This part carries acids, bases, solvents and ultrapure water round a 90 degree corner between two flared tubes. Lengths run along each leg from the corner centre.

- Tubes: 6.4 mm bore. Each flare fits a 10 mm round seat with a 45 degree end slope and 1.5 mm blend; it is straight for 8 to 10 mm, with a 1.35 mm wall on the slope.
- Nuts: 5/8-20 UN, 25.6 mm across. The mouth, open to 17.5 mm, must stop at 14.5 mm. The clamping cone's 9.9 mm small end lies 24.0 mm beyond the mouth.
- Finger tight on a flare, the mouth stands about 1.1 mm off its stop.
- Loads: 15.5 bar at 24 C, 7 bar at 90 C; 2 N m on either nut, up to 1.1 kN in its thread.
- 4 l/min of water may lose 0.05 bar.
- A 2.5 mm cable tie pulls with up to 80 N.
- Fluid up to 90 C; no closed pockets.
- 30,000 a year.

The chemicals call for PFA, and 30,000 a year pays for an injection mould. Its halves part in the plane of the legs. Straight pins form the bores, 6.35 mm at the corner and 6.5 mm at the tips, and an unsplit sleeve forms each nose, so no parting line crosses a seal.

The nose tip stands at 38.9 mm, which gives the 1.1 mm gap with a 1.35 mm flare wall. The nose is 13 mm long, so a flare that is straight for 10 mm ends about 1 mm short of the threaded shank. It tapers only from 10 to 9.95 mm, to keep its wall.

PFA yields at about 14 MPa, and the nose barrel has only 44.6 mm² of section, good for some 620 N. A 22.8 mm collar therefore stops the nut and takes the rest of the thrust.

A 5.5 mm web backs the sharp inner corner. Its 4.8 mm eye takes the tie, and the 1.3 mm bridge outside it shears at 5.6 MPa under 80 N.

The part in FreeCAD (millimetres):

```python
"""Body."""

import math

import FreeCAD as App
import Part
from FreeCAD import Vector

DRAFT = 0.6  # on the web and the eye
SLOPE = math.tan(math.radians(DRAFT))
ROOT_R = 0.5  # inside corners that carry the clamping load
THREAD_D = 15.875
THREAD_LEAD = 0.8  # chamfer at its start
LEG_D = 13.5
BORE_D, BORE_TIP_D = 6.35, 6.5  # at corner and tip: nearly straight, to meet the tube's bore with a full nose wall
COLLAR_D, COLLAR_AT, COLLAR_T = 22.8, 12.5, 2  # stops the nut, and takes the thrust that would crush the nose
COLLAR_RISE, NECK_R = 1.8, 1.5  # its back thickens toward the leg
STOP_D, SEAM = 19.6, 0.2  # the nut lands near the collar's root, and leaves a seam at its rim
NOSE_TIP, NOSE_L = 38.9, 13  # seat of a 3/8 in PFA flare, wholly ahead of the thread
NOSE_D, NOSE_END_D = 10, 9.95  # at root and blend: nearly straight, so that the flare slides home by hand
TIP_D, TIP_R = 7.5, 1.5  # small end and blend of the 45 degree tip
WEB_T, WEB_TO, HOLLOW_R = 5.5, 12.7, 1.2
EYE_D, EYE_AT = 4.8, 9.2
MITRE = Vector(1, 0, 1)
HOME = COLLAR_AT + COLLAR_T
THREAD_TO = NOSE_TIP - NOSE_L


def rounded_profile(corners, radii):
    """Closed face in the XZ plane, with arcs at the corners named in radii; the last corner stays sharp."""
    points = [Vector(x, 0, z) for x, z in corners]
    edges = []
    at = points[-1]
    for i, point in enumerate(points):
        radius = radii.get(corners[i])
        if radius is None:
            edges.append(Part.LineSegment(at, point).toShape())
            at = point
            continue
        back = (points[i - 1] - point).normalize()
        ahead = (points[(i + 1) % len(points)] - point).normalize()
        half = back.getAngle(ahead) / 2
        start = point + back * (radius / math.tan(half))
        end = point + ahead * (radius / math.tan(half))
        middle = point + (back + ahead).normalize() * (radius / math.sin(half) - radius)
        edges.append(Part.LineSegment(at, start).toShape())
        edges.append(Part.Arc(start, middle, end).toShape())
        at = end
    return Part.Face(Part.Wire(edges))


def web_outline(y, inset):
    """Square with a hollow at its outer corner, drawn in at height y."""
    low, high = 2 * EYE_AT - WEB_TO + inset, WEB_TO - inset
    radius = HOLLOW_R + inset
    notch = WEB_TO - math.sqrt(radius**2 - inset**2)
    middle = WEB_TO - radius / math.sqrt(2)
    a, b, c = Vector(-low, y, low), Vector(-high, y, low), Vector(-high, y, notch)
    d, e = Vector(-notch, y, high), Vector(-low, y, high)
    return Part.Wire([
        Part.LineSegment(a, b).toShape(),
        Part.LineSegment(b, c).toShape(),
        Part.Arc(c, Vector(-middle, y, middle), d).toShape(),
        Part.LineSegment(d, e).toShape(),
        Part.LineSegment(e, a).toShape(),
    ])


neck, blend = (LEG_D / 2, COLLAR_AT - COLLAR_RISE), (NOSE_END_D / 2, NOSE_TIP - (NOSE_END_D - TIP_D) / 2)
thread_root, nose_root = (THREAD_D / 2, HOME), (NOSE_D / 2, THREAD_TO)

# One leg: neck, collar, threaded shank, nose and bore
profile = rounded_profile(
    [
        (LEG_D / 2, 0),
        neck,
        (COLLAR_D / 2, COLLAR_AT),
        (COLLAR_D / 2, HOME - SEAM),
        (STOP_D / 2, HOME),
        thread_root,
        (THREAD_D / 2, THREAD_TO - THREAD_LEAD),
        (THREAD_D / 2 - THREAD_LEAD, THREAD_TO),
        nose_root,
        blend,
        (TIP_D / 2, NOSE_TIP),
        (BORE_TIP_D / 2, NOSE_TIP),
        (BORE_D / 2, 0),
    ],
    {neck: NECK_R, thread_root: ROOT_R, nose_root: ROOT_R, blend: TIP_R},
)
leg = profile.revolve(Vector(0, 0, 0), Vector(0, 0, 1), 360)
size = NOSE_TIP + 5
mitre_side = Part.Face(Part.makePolygon([
    Vector(-size, -size, size),
    Vector(size, -size, -size),
    Vector(size, -size, size),
    Vector(-size, -size, size),
])).extrude(Vector(0, 2 * size, 0))
leg = leg.common(mitre_side)
body = leg.fuse(leg.mirror(Vector(0, 0, 0), MITRE)).removeSplitter()

# A quarter of a hollow ball shuts the outer corner
ball = Part.makeSphere(LEG_D / 2).cut(Part.makeSphere(BORE_D / 2))
ball.rotate(Vector(0, 0, 0), Vector(0, 1, 0), -135)  # keeps the seam out of the quarter
ball = ball.common(Part.makeBox(LEG_D, 2 * LEG_D, LEG_D, Vector(0, -LEG_D, -LEG_D)))
body = body.fuse(ball).removeSplitter()

# Web from collar to collar in the inner corner, with its hollow edge
web = [
    Part.makeLoft([web_outline(0, 0), web_outline(side * WEB_T / 2, SLOPE * WEB_T / 2)], True, True)
    for side in (1, -1)
]
body = body.fuse(web).removeSplitter()

# Eye for a cable tie, drafted from the parting to both sides
for side in (90, -90):
    eye = Part.makeCone(EYE_D / 2, EYE_D / 2 + SLOPE * WEB_T, WEB_T)
    eye.Placement = App.Placement(Vector(-EYE_AT, 0, EYE_AT), App.Rotation(Vector(1, 0, 0), side))
    body = body.cut(eye)

result = body
Part.show(result)
```
